Please design the clamp that locks a leg's length on a toothed bar. It must hold 2 kN along the bar without slipping, however lightly its user tightens it.

Datum: the thigh's flat face, the bar's centreline, and the line through two M6 studs. The studs stand 23.5 mm either side of the centreline. The bar is 34 wide and stands 5 mm above the face. Grooves 2.6 wide and 1 deep cross it every 5 mm, one of them on the studs' line at each setting. Levers or knobs on the studs press the clamp down; released, they let it rise 1.2 mm, and the bar must then slide.

A pin in the bar's middle, 3.5 mm proud, ends the travel where it meets the clamp 15 mm from the studs' line. Other covers leave 30 mm either side of the centreline. Yearly need: 400. Indoor use, wiped down.

Holding by shape is what makes a weak hand safe, so the clamp has teeth. Five of them, 2.3 wide, 25 long and 0.9 high, drop into the bar's grooves. Each takes 400 N, which is 18 MPa on its flank. They are 0.9 high because the clamp rises only 1.2: that frees them by 0.3 mm.

The body is a bridge, 30 x 59 mm with its top 10 mm above the thigh, and a channel 34.2 wide over the bar. Its feet end 0.6 mm above the thigh's face. If they touched, the studs would press on the housing and leave the bar loose.

The 30 mm length puts the end face 15 mm from the studs, where the travel pin meets it. I mill it from flat bar in 7075, since the teeth are worked at every new wearer.

The model, in FreeCAD:

```python
"""Bar clamp. Stands clear of the housing, so that it squeezes the bar; its teeth lie in the bar's rack."""

import FreeCAD as App
import Part
from FreeCAD import Vector

RECESS = 2
BAR_W = 34
RACK_T = 7
CLAMP_W = 30
CLAMP_H = 10
STUD_SPREAD = 23.5
RACK_PITCH = 5
TOOTH = (2.3, 0.9)
PLAY = 0.1


def on_top(points, z):
    return [Vector(x, y, z) for x, y in points]


def drilled(solid, places, d, depth):
    return solid.cut([Part.makeCylinder(d / 2, depth, p, Vector(0, 0, -1)) for p in places])


def block(x, y, z, r=0):
    """A block between two values on each axis, with the edges along one axis rounded."""
    solid = Part.makeBox(x[1] - x[0], y[1] - y[0], z[1] - z[0], Vector(x[0], y[0], z[0]))
    if r:
        solid = solid.makeFillet(r, [e for e in solid.Edges if e.BoundBox.ZLength > 1])
    return solid


def pitched(first, count):
    return [first + k * RACK_PITCH for k in range(count)]


BAR_TEETH = pitched(-2 * RACK_PITCH, 5)

foot, roof = 0.6, RACK_T - RECESS
clamp = block((-CLAMP_W / 2, CLAMP_W / 2), (-STUD_SPREAD - 6, STUD_SPREAD + 6), (foot, CLAMP_H), 5)
clamp = clamp.makeChamfer(1, [e for e in clamp.Edges if e.CenterOfMass.z > CLAMP_H - 0.01])
clamp = clamp.cut(block((-CLAMP_W, CLAMP_W), (-BAR_W / 2 - PLAY, BAR_W / 2 + PLAY), (0, roof)))
teeth = [
    Part.makeBox(TOOTH[0], BAR_W - 9, TOOTH[1], Vector(x - TOOTH[0] / 2, -(BAR_W - 9) / 2, roof - TOOTH[1]))
    for x in BAR_TEETH
]
clamp = clamp.fuse(teeth).removeSplitter()
clamp = drilled(clamp, on_top([(0, -STUD_SPREAD), (0, STUD_SPREAD)], CLAMP_H), 6.2, CLAMP_H - foot)

result = clamp
Part.show(result)
```
